Whoever opens the panelboard's door must see which handle feeds what. Design the list that goes on the inside of the door. It names six circuits, and the electrician fills it in by hand on site.

It is centred on the door's width, with its middle 74 mm above the door's middle. The latch housing stands on the same face: its near edge is 51 mm from the centre line, and it reaches 17 mm above and below the door's middle. The list must stay clear of it. The steel behind is flat and painted.

The list is read often but seldom touched, in dry rooms up to 40 °C. We need 5,000 a year.

The list only has to take writing and lie flat, so it is plain card, 0.2 mm thick, cut on a steel-rule die and glued to the door.

At 132 mm high it gives each of the six circuits 22 mm, enough for a line or two of handwriting. Its lower edge then lies 8 mm above the door's middle, which is beside the latch housing, so the housing limits the width. With 93 mm, the edge is 46.5 mm from the centre line and 4.5 mm clear of the housing. The corners are rounded to 1 mm, as sharp ones lift and fray first.

The model, in FreeCAD:

```python
"""Directory card. The origin is the middle of its written face, 74 mm above the door's middle; Y is up and Z points to the door."""

import FreeCAD as App
import Part
from FreeCAD import Vector

CARD_W = 93
CARD_H = 132
CARD_T = 0.2

card = Part.makeBox(CARD_W, CARD_H, CARD_T, Vector(-CARD_W / 2, -CARD_H / 2, 0))
corners = [e for e in card.Edges if e.BoundBox.ZLength > CARD_T / 2]
card = card.makeFillet(1, corners)

result = card
Part.show(result)
```
